Four sealed batteries at the tail of a tracked mower need a seat that keeps them from sliding on slopes of 35°. Each is 181 × 77 × 170 mm and weighs 6.2 kg; they stand side by side as a block 181 mm fore and aft and 308 mm across. A foam strip, 15 mm high and 2 mm thick, runs round the block and should be squeezed by about a quarter. Measured from the block's centre, the steel deck below ends 7 mm ahead; behind that edge two 30 mm wide steel rails, 75 mm to either side, reach 88 mm back. M6 hold-down rods stand 27 mm ahead and 164 mm to either side, and a cover's inner face is 97 mm behind. The place is exposed to rain. 300 a year.

The block weighs 24.8 kg, and deck and rails carry it from below, so the seat only has to locate it. On 35° the sideways push is 24.8 × 9.81 × 0.574 = 140 N, which a low wall can take. I fold a tray from 1.5 mm S235, laser cut, with four walls 20 mm high.

Inside it measures 184 × 311 mm. That leaves 1.5 mm on each side, which squeezes the 2 mm foam by a quarter. Outside it is 187 × 314 mm, so it clears the rods by 4 mm and the cover by 3.5 mm. The corners stay open, by 0.35 mm between the walls and by more at the foot, where the bends stop short of the corner. This saves four welds and lets rain out. The tray is welded to deck and rails before coating.

CAD program (build123d, mm):

```python
"""Battery pan."""

from math import acos, degrees, tan
from build123d import *

Z = Vector(0, 0, 1)
SEAM = 0.5  # at an open corner, each wall ends half of this short of the other's inner face
SKIN_T = 1.5
BATTERY = (77, 181, 170)
PAN_H = 20
PAN_PLAY = 1.5


def outline(corners):
    """A face from corners (x, y) or (x, y, radius)."""
    face = Face(Wire.make_polygon([c[:2] for c in corners]))
    for x, y, radius in (c for c in corners if len(c) == 3):
        face = face.fillet_2d(radius, [face.vertices().sort_by_distance((x, y, 0))[0]])
    return face if face.normal_at().Z > 0 else -face


def normal_of(points):
    return sum((a.cross(b) for a, b in zip(points, points[1:] + points[:1])), Vector()).normalized()


def fold(facets, thick, radius, out, keep=None, edge=0):
    """Bent sheet from the facets of its outer face. Each facet is bent off the first one before it that shares an edge; other shared edges are open seams.
    out: the side that the first facet shows; keep: the facets of this piece, if the others belong to its neighbour; edge: the break of the cut edges."""
    facets = [[Vector(p) for p in facet] for facet in facets]
    keep = list(keep or range(len(facets)))
    name = lambda a, b: tuple(round(v, 2) + 0 for v in (*a, *b))
    sides = lambda facet: list(zip(facet, facet[1:] + facet[:1]))
    owner, parent = {}, {}
    for i, facet in enumerate(facets):
        if any(name(a, b) in owner for a, b in sides(facet)) if i else normal_of(facet).dot(Vector(out)) < 0:
            facet.reverse()
        parent[i] = min((owner[name(b, a)][0] for a, b in sides(facet) if name(b, a) in owner and owner[name(b, a)][0] in keep), default=None)
        owner.update({name(a, b): (i, k) for k, (a, b) in enumerate(sides(facet))})
    normals, ends, bends, solids = [normal_of(facet) for facet in facets], {}, [], []
    for i in keep:
        edges, n, corners, cut = [], normals[i], [], []
        for k, (a, b) in enumerate(sides(facets[i])):
            run, back, bent, (j, other) = (b - a).normalized(), 0, False, owner.get(name(b, a), (None, None))
            if j is not None:
                angle, convex = acos(min(1, n.dot(normals[j]))), run.cross(normals[j]).dot(n) < 0
                bent = j in keep and (parent[i] == j or parent[j] == i)
                back = ((radius + thick * convex) if bent else thick * convex) * tan(angle / 2) + (0 if bent or j not in keep else SEAM / 2)
                if bent and parent[j] == i:
                    bends.append((i, k, j, other, run, angle, convex))
            edges.append((a, run, n.cross(run), back))
            cut += [k] * (not bent)
        for k, (a, run, inward, back) in enumerate(edges):
            _, run0, inward0, back0 = edges[k - 1]
            if run0.cross(run).length > 0.05:
                new = [a + inward * back + run * ((back0 - back * inward.dot(inward0)) / run.dot(inward0))]
            elif max(back, back0) > SEAM:  # a relief beside a flange that ends inside an edge
                deep, aside = inward * (max(back, back0) + thick * 0.6), (run if back0 > back else -run0) * (thick * 1.2)
                new = [a + inward * max(back, back0), a + deep, a + aside + deep, a + aside][::1 if back0 > back else -1]
            else:
                new = [a + inward * back]
            ends[i, k, 0], ends[i, (k - 1) % len(edges), 1] = new[-1], new[0]
            corners += new
        flat = Plane(corners[0], z_dir=n)
        solids.append(Solid.extrude(flat * outline([tuple(flat.to_local_coords(p))[:2] for p in corners]), -n * thick))
        if edge and cut:
            middles = [(ends[i, k, 0] + ends[i, k, 1]) / 2 - n * deep for k in cut for deep in (0, thick)]
            solids[-1] = solids[-1].chamfer(edge, None, [solids[-1].edges().sort_by_distance(p)[0] for p in middles])
    for i, k, j, other, run, angle, convex in bends:
        n, start = normals[i], ends[i, k, 0]
        low, high = max(0, (ends[j, other, 1] - start).dot(run)), min((ends[i, k, 1] - start).dot(run), (ends[j, other, 0] - start).dot(run))
        steps = [abs((ends[i, k, end] - ends[j, other, 1 - end]).dot(run)) for end in (0, 1)]
        crowded = [sum(any((p - corner).length < 0.01 for p in facets[m]) for m in keep) > 2 for corner in sides(facets[i])[k]]
        relief = [thick if crowd else 0.6 if 0.001 < step < 0.6 else 0 for crowd, step in zip(crowded, steps)]  # where bends meet
        a, b = start + run * (low + relief[0]), start + run * (high - relief[1])
        axis = Axis(a + n * (-radius - thick if convex else radius), n.cross(normals[j]))
        solids.append(Solid.revolve(Face(Wire.make_polygon([a, b, b - n * thick, a - n * thick])), degrees(angle), axis))
    add(solids[0].fuse(*solids[1:], tol=1e-4).clean() if len(solids) > 1 else solids[0])


def pan(xs, y, z, wall):
    floor = [(xs[0], -y), (xs[1], -y), (xs[1], y), (xs[0], y)]
    return [[(*p, z) for p in floor]] + [[(*a, z), (*b, z), (*b, z + wall), (*a, z + wall)] for a, b in zip(floor, floor[1:] + floor[:1])]


length = BATTERY[1]
width = 4 * BATTERY[0]

half = PAN_PLAY + SKIN_T
with BuildPart() as tray:
    fold(pan((-length / 2 - half, length / 2 + half), width / 2 + half, 0, PAN_H), SKIN_T, SKIN_T, -Z)

result = tray.part
```
